One slice of an eight-valve stack, which houses a sliding spool. Datum in mm: tube side x 0, back z 0, mid-thickness y 0.
- Slices repeat every 14. Shared galleries: supply, two exhausts, pilot supply, pilot exhaust.
- The spool runs along z at x 22, near mid-thickness. Its O-rings and cages need a 10.4 bore, with rings at z 19 to 64 every 9; its piston needs 11 above z 67.7. Its tail stops at z 4.8.
- Two tube fittings, 11.6 across, enter G1/8 threads at x 0.
- A pilot valve fills x and z over 41: foot 8 at x/y 47.5/-0.5, peg 2 at 56/-0.5. From the foot's middle a vent stub, 4.1 across with a 4 x 1 O-ring, reaches down to z 37.9 and must open into the pilot exhaust.
- A front cover sits on z 77, with M2.5 screws at x/y 8.9/-4 and 38.5/4. It takes pilot air at 36/-2.3.
- M4 tie bolts pass at x/z 4.3/5 and 54.5/35, clamping with 3,000 N each.
- A rubber bead, 1 wide and 1.5 high, seals each joint.
- 8 bar; 160,000 a year.

At 160,000 a year, with galleries right through and two blind pockets for the working ports, this is a die casting in A380. Only faces, bores and threads are machined.

The shared galleries are windows through the full 14 mm. The working pockets are 12.3 mm deep, so a 1.7 mm floor parts them from the next slice. The G1/8 threads keep 2.1 mm of wall on each side, or 1.0 mm where the gasket groove crosses them. They stand 22 mm apart, which clears the 11.6 mm fittings.

One face carries the gasket groove, 1.1 mm deep, and the other stays flat. The spool bore is offset 0.2 mm from the middle, away from the grooved face. That gives 2.0 mm of wall there and 0.9 mm under the groove, which is the thinnest place, so the casting must be sealed against porosity.

The two bores that take the spool's seals have 30° lead-ins. A side channel 7.5 mm deep brings pilot air to the front, and a 1.5 mm drilling vents the room under the piston.

CAD program (CadQuery, mm):

```python
"""Valve body."""

from math import radians, tan
import cadquery as cq

PITCH = 14
HEIGHT = 59
EDGE_R = 0.8
DEPTH = 88  # from the back to the flat fronts of the stack's two end plates
TIE_X, TIE_IN = 4.3, 5
TIES = [(TIE_X, DEPTH - TIE_IN), (TIE_X, TIE_IN), (54.5, 35)]  # x, z
TIE_SLOT = 4.3
STACK_GROOVE = (1.6, 1.1)
LEAD_IN, LEAD_ANGLE = 0.25, 30  # at the mouth of each bore that a seal enters
LEAD_L = LEAD_IN / tan(radians(LEAD_ANGLE))
STOCK, CAST_FILLET = 0.6, 0.6  # on cast faces that are milled, and in the floors of pockets
M25 = (2.5, 0.45, 2.05)
M4_CORED = 5.3
G18 = (9.73, 0.907, 8.8)
BODY_H, BODY_BACK, BODY_TOP = 58.6, 0.2, 77
NOTCH, LEDGE = 41, 41  # x and z of the corner that takes the pilot valve
CHAMBER_MID, CHAMBER_PITCH, CHAMBER_END, POCKET_DEEP = 41.5, 9, 31, 12.3
LAND = 1.8  # from a window's edge to the middle of the gasket's bead
CHAMBER_Z = {port: CHAMBER_MID + n * CHAMBER_PITCH for n, port in enumerate((3, 2, 1, 4, 5), -2)}
CHAMBER_FROM = {3: 9, 2: 9, 1: 11.5, 4: 9, 5: 13}  # galleries 1 and 5 keep clear of the ports' drillings
CHAMBER = {port: (CHAMBER_FROM[port], CHAMBER_END, z - CHAMBER_PITCH / 2 + LAND, z + CHAMBER_PITCH / 2 - LAND) for port, z in CHAMBER_Z.items()}
SEAL_Z = [CHAMBER_MID + (n - 2.5) * CHAMBER_PITCH for n in range(6)]  # the middles of the webs
PILOT_SUPPLY, PILOT_EXHAUST = (14, 48, 5, 14.6), (NOTCH, 48, 18.2, 35.5)  # galleries 12/14 and 82/84
CHANNEL, CHANNEL_DEEP = (CHAMBER_END + 2 * LAND, NOTCH - 2 * LAND, 10, 72), 7.5  # leads pilot air to the front
GALLERIES = [CHAMBER[3], CHAMBER[1], CHAMBER[5], PILOT_SUPPLY, PILOT_EXHAUST]
LIGHTENING = [(2.2, 10, 10, 17), (2.2, 5.4, 19, 26), (2.2, 5.4, 40, 48), (52.8, 56.8, 2.5, 30)]
BACK_POCKET = (2.5, 14, 64.5, 74.5)
PORT_ROWS, PORT_THREAD, PORT_DEEP = 22, 8.5, 11  # G1/8 working ports, ISO 228
PORT_Z = (DEPTH + PORT_ROWS) / 2, (DEPTH - PORT_ROWS) / 2  # ports 4 and 2
FEED, FEED_D, FEED_DEEP = (36, -2.3), 1.4, 7  # drilling from the channel to the front cover
FOOT_D, FOOT_DEEP, KEY_X = 8, 0.6, 8.5  # the coil stands in a spot face on the ledge, and a peg this far from it keys it
VENT_D = 4.3
VENT_DEEP = 7
VENT_GLAND = 5.8
SPOOL = (22, 0.2)
BORE = 10.4
PISTON_BORE = 11
GUIDE_BORE = 7.8
SPOOL_RING = (7.5, 1.5)
BUSH_L = 2.5
BORE_FLOOR, BUSH_Z = SEAL_Z[0] - SPOOL_RING[1] / 2, SEAL_Z[-1] + SPOOL_RING[1] / 2
PISTON_FLOOR = BUSH_Z + BUSH_L
BREATHER, BREATHER_D, BREATHER_DEEP = (2.5, PISTON_FLOOR + 0.8), 1.5, 17.5  # y, z; vents the room under the piston
SPOOL_STOP = 4.8
COVER_SCREWS = [(8.9, -4), (38.5, 4)]
COVER_THREAD = 7.5
PEG_D = 2
PEG_H = 1.8
SMALL_GROOVE = 1.3  # for O-rings of 1 mm cord
PILOT = (47.5, -0.5)


def rectangle(span, radius=1.5):
    x0, x1, y0, y1 = span
    radius = min(radius, 0.45 * (x1 - x0), 0.45 * (y1 - y0))
    return cq.Sketch().push([((x0 + x1) / 2, (y0 + y1) / 2)]).rect(x1 - x0, y1 - y0).reset().vertices().fillet(radius)


def grown(span, by):
    return span[0] - by, span[1] + by, span[2] - by, span[3] + by


def across(sketches, start, end, angle=2):
    """Prisms along the stack, from sketches in x and z, that narrow toward the second level by the draft angle."""
    return cq.Workplane("XZ", origin=(0, start, 0)).placeSketch(*sketches).extrude(start - end, taper=angle)


def pocket(span, start, end):
    """The core of a blind pocket along the stack."""
    return across([rectangle(span)], start, end).faces(">Y" if end > start else "<Y").edges().fillet(CAST_FILLET)


def holes(places, d, depth, level=BODY_TOP):
    """Drillings down from a level."""
    return cq.Workplane("XY", origin=(0, 0, level)).pushPoints(places).circle(d / 2).extrude(-depth)


def side_holes(places, d, depth):
    """Drillings from the face with the working ports, at y and z."""
    return cq.Workplane("YZ").pushPoints(places).circle(d / 2).extrude(depth)


def rounded(corners, radius, grow=0):
    wire = cq.Wire.makePolygon([cq.Vector(x, y) for x, y in corners], close=True)
    wire = wire.fillet2D(radius, wire.Vertices())
    if grow:
        wire = wire.offset2D(grow)[0]
    return cq.Sketch().face(wire)


def gasket_groove(face):
    """The stack gasket rings each of the spool's five chambers, the pilot exhaust, and the pilot supply with its channel."""
    width, depth = STACK_GROOVE
    left, right, (x0, x1, z0, z1), (x2, x3, _, top) = CHAMBER_FROM[3] - LAND, CHAMBER_END + LAND, grown(PILOT_SUPPLY, LAND), grown(CHANNEL, LAND)
    exhaust = grown(PILOT_EXHAUST, LAND)
    spans = [(left, right, low, high) for low, high in zip(SEAL_Z, SEAL_Z[1:])] + [exhaust]
    cells = [[(a, c), (b, c), (b, d), (a, d)] for a, b, c, d in spans] + [[(x0, z0), (x1, z0), (x1, z1), (x3, z1), (x3, top), (x2, top), (x2, SEAL_Z[0]), (x0, SEAL_Z[0])]]
    outline = [
        (x0, z0), (x1, z0), (x1, exhaust[3]), (x3, exhaust[3]), (x3, top),
        (x2, top), (x2, SEAL_Z[-1]), (left, SEAL_Z[-1]), (left, SEAL_Z[0]), (x0, SEAL_Z[0]),
    ]
    islands = across([rounded(cell, 2, -width / 2) for cell in cells], face, face + depth, -5)
    return across([rounded(outline, 2, width / 2)], face, face + depth, 5).cut(islands)


def body_casting():
    face = -PITCH / 2
    outline = [(-STOCK, BODY_BACK), (BODY_H, BODY_BACK), (BODY_H, LEDGE), (NOTCH, LEDGE), (NOTCH, BODY_TOP + STOCK), (-STOCK, BODY_TOP + STOCK)]
    windows = [rectangle(span) for span in GALLERIES + LIGHTENING]
    tie_hole = cq.Sketch().push(TIES[2:]).circle(M4_CORED / 2)
    tie_slot = (
        cq.Workplane("XZ", origin=(0, face, TIE_IN))
        .slot2D(2 * TIE_X + TIE_SLOT, TIE_SLOT)
        .extrude(face - PITCH, taper=-2)
    )
    return (
        across([rounded(outline, EDGE_R)], face, PITCH / 2 + STOCK, 1)
        .cut(across(windows + [tie_hole], face, PITCH))
        .cut(tie_slot)
        .cut(pocket(BACK_POCKET, PITCH / 2 + STOCK, 0))
        .cut(pocket(CHAMBER[2], face, face + POCKET_DEEP))
        .cut(pocket(CHAMBER[4], face, face + POCKET_DEEP))
        .cut(pocket(CHANNEL, face, face + CHANNEL_DEEP))
        .cut(gasket_groove(face))
    )


# The stepped bore of the spool and its piston, as radius and z
spool_bore = (
    cq.Workplane("XZ", origin=(*SPOOL, 0))
    .polyline([
        (0, SPOOL_STOP),
        (GUIDE_BORE / 2 - 0.1, SPOOL_STOP),
        (GUIDE_BORE / 2 - 0.1, PILOT_SUPPLY[3] - 1),
        (GUIDE_BORE / 2, PILOT_SUPPLY[3] - 1),
        (GUIDE_BORE / 2, BORE_FLOOR),
        (BORE / 2, BORE_FLOOR),
        (BORE / 2, PISTON_FLOOR),
        (BORE / 2 + LEAD_IN, PISTON_FLOOR + LEAD_L),
        (PISTON_BORE / 2, PISTON_FLOOR + LEAD_L),
        (PISTON_BORE / 2, BODY_TOP - LEAD_L),
        (PISTON_BORE / 2 + LEAD_IN, BODY_TOP),
        (0, BODY_TOP),
    ])
    .close()
    .revolve(360, (0, 0, 0), (0, 1, 0))
)

ports = [(0, z) for z in PORT_Z]

body = (
    body_casting()
    .intersect(cq.Workplane("XY").box(HEIGHT, PITCH, BODY_TOP, centered=(False, True, False)))
    .cut(spool_bore)
    .cut(side_holes([BREATHER], BREATHER_D, BREATHER_DEEP))
    .cut(side_holes(ports, G18[0], PORT_THREAD))
    .cut(side_holes(ports, G18[2], PORT_DEEP))
    .cut(holes(COVER_SCREWS, M25[0], COVER_THREAD))
    .cut(holes(COVER_SCREWS, M25[2], COVER_THREAD + 3 * M25[1]))
    .cut(holes([FEED], FEED_D, FEED_DEEP))
)
for d, depth in ((FOOT_D + 0.1, FOOT_DEEP), (VENT_GLAND, FOOT_DEEP + SMALL_GROOVE), (VENT_D, VENT_DEEP)):
    body = body.cut(holes([PILOT], d, depth, LEDGE))
body = body.cut(holes([(PILOT[0] + KEY_X, PILOT[1])], PEG_D + 0.1, PEG_H, LEDGE))

result = body
```
